The sun pinion takes torque from a motor's hollow rotor shaft to three planets, and must share it evenly between them. Let z = 0 be the planets' front face, with the motor toward +z.

The planets are 10 mm wide, with 37 teeth, module 0.8, 20°, at 18.8 mm centre distance. They run in a fixed ring of 84 teeth, and the whole stage must give 10.33:1. The rotor's bore is 6.5 mm, from z = 17.85 to 45.65, crossed at z = 40.35 by a 2.5 mm hardened pin. Between them the pinion passes through a 12 mm hole in the carrier.

The planets' common centre can stand up to 0.2 mm off the rotor's axis. Peak torque is 2.0 N m either way, at up to 2,790 r/min, in grease. Build 10,000 a year.

A ratio of 10.33 with an 84-tooth ring means 84/9.33 = 9 teeth. So few would be undercut, and the standard centre distance would be 18.4 mm, not 18.8. A profile shift of 0.54 module cures both. The tips are turned down to 9.4 mm so they keep a land.

To follow the planets, the pinion rocks on the cross pin. Its 6.45 mm head has 0.05 mm of play in the bore over 6.5 mm of length. At the teeth, 35 mm away, that gives 0.27 mm of movement either way, more than the 0.2 mm asked. The cross hole is 2.6 mm, loose on the pin.

At 0.2 mm the pinion leans by 0.2/35 = 0.0057, or 0.057 mm over the planets' 10 mm. Straight flanks would carry the load on their ends. So they are hobbed with a crown that falls 0.02 mm from the middle to each end of the 11.1 mm teeth. Its slope at the planets' ends is then 2 × 0.02 × 5/5.55² = 0.0065, more than the lean, so the contact stays within the planets' width. The crown is too slight to model; the program states it for the gear's drawing.

To cut the crown, the hob goes 0.02/sin 20° = 0.058 mm deeper at the teeth's ends, which takes the root there from 6.06 mm to just over 5.9 mm. The 5.8 mm neck lies under that, so the hob runs out freely. Torsion there is 16 × 2,000/(π × 5.8³) = 52 MPa. The teeth stand 0.55 mm past the planets at each end. 16MnCr5 is hobbed, then case hardened for the flanks and the head.

The model, in OpenSCAD:

```openscad
// Sun pinion. The planets' front face, z = 0 in the brief, lies at z = 25.65 here; the motor is toward +z in both.

$fn = 96;
eps = 0.01;

EDGE = 0.5;  // chamfers and lead-ins
MODULE = 0.8;
PRESSURE_ANGLE = 20;
BACKLASH = 0.04;
SUN_TEETH = 9;
SUN_SHIFT = 0.54;
SUN_TIP = 9.4;
SUN_FRONT = 25.1;
SUN_REAR = 36.2;
SUN_NECK = 5.8;  // clears the hob, which cuts deeper at the teeth's ends to crown them
SUN_BORE = 6.5;
SUN_PLAY = 0.05;
SUN_HEAD_FRONT = 63;
SUN_END = 70;
CROSS_HOLE = 2.6;
CROSS_PIN_AT = 66;
CENTRE_DEPTH = 1.5;

FLANK_STEPS = 16;
TIP_STEPS = 4;
ROOT_STEPS = 16;

head = SUN_BORE - SUN_PLAY;

function polar(radius, degrees) = radius * [cos(degrees), sin(degrees)];

// Solid of revolution from (diameter, z) corners.
module turned(points) {
    rotate_extrude()
        polygon([for (p = points) [p[0] / 2, p[1]]]);
}

module centre_hole() {
    translate([0, 0, -eps])
        cylinder(h = CENTRE_DEPTH + eps, r1 = (CENTRE_DEPTH + eps) * tan(30), r2 = 0);
}

// Half the angle that an involute tooth spans at this radius, in degrees.
function flank(teeth, radius, shift = 0, thinning = BACKLASH) =
    let (
        alpha = PRESSURE_ANGLE,
        pitch = MODULE * teeth / 2,
        at = acos(min(pitch * cos(alpha) / radius, 1)),
        thickness = MODULE * (PI / 2 + 2 * shift * tan(alpha)) - thinning
    )
    (thickness / 2 / pitch + tan(alpha) - tan(at)) * 180 / PI - alpha + at;

// A gear's outline with a tooth on +x; root and tip are diameters.
module toothed(teeth, root, tip, shift = 0, thinning = BACKLASH) {
    start = max(root / 2, MODULE * teeth / 2 * cos(PRESSURE_ANGLE));
    radii = [for (i = [0 : FLANK_STEPS]) start + (tip / 2 - start) * i / FLANK_STEPS];
    halves = [for (r = radii) flank(teeth, r, shift, thinning)];
    step = 360 / teeth;
    tip_half = halves[FLANK_STEPS];

    // the root's arc joins two flanks and touches the root circle between them
    gap = step / 2 - halves[0];
    centre = (start * start - root * root / 4) / (2 * (start * cos(gap) - root / 2));
    root_radius = centre - root / 2;
    root_angle = atan2(start * sin(gap), start * cos(gap) - centre);

    polygon([
        for (k = [0 : teeth - 1])
            let (middle = step * k, between = middle + step / 2)
            each concat(
                [for (i = [0 : FLANK_STEPS]) polar(radii[i], middle - halves[i])],
                [for (i = [1 : TIP_STEPS - 1])
                    polar(tip / 2, middle + tip_half * (2 * i / TIP_STEPS - 1))],
                [for (i = [FLANK_STEPS : -1 : 0]) polar(radii[i], middle + halves[i])],
                [for (i = [1 : ROOT_STEPS - 1])
                    let (a = 360 - root_angle - (360 - 2 * root_angle) * i / ROOT_STEPS)
                    polar(centre, between) + polar(root_radius, between + a)]
            )
    ]);
}

module teeth() {
    difference() {
        translate([0, 0, SUN_FRONT])
            linear_extrude(SUN_REAR - SUN_FRONT)
                toothed(SUN_TEETH, MODULE * (SUN_TEETH - 2.5 + 2 * SUN_SHIFT), SUN_TIP, SUN_SHIFT);
        turned([
            [SUN_TIP - 2 * EDGE - 2 * eps, SUN_FRONT - eps],
            [SUN_TIP + 2 * EDGE, SUN_FRONT - eps],
            [SUN_TIP + 2 * EDGE, SUN_FRONT + 2 * EDGE]
        ]);
    }
}

difference() {
    union() {
        teeth();
        turned([
            [0, SUN_REAR - eps], [SUN_NECK, SUN_REAR - eps],
            [SUN_NECK, SUN_HEAD_FRONT - 1], [head, SUN_HEAD_FRONT],
            [head, SUN_END - EDGE], [head - 2 * EDGE, SUN_END], [0, SUN_END]
        ]);
    }
    translate([0, 0, CROSS_PIN_AT])
        rotate([0, 90, 0])
            cylinder(h = SUN_TIP, d = CROSS_HOLE, center = true);
    translate([0, 0, SUN_FRONT])
        centre_hole();
    translate([0, 0, SUN_END])
        rotate([180, 0, 0])
            centre_hole();
}
```
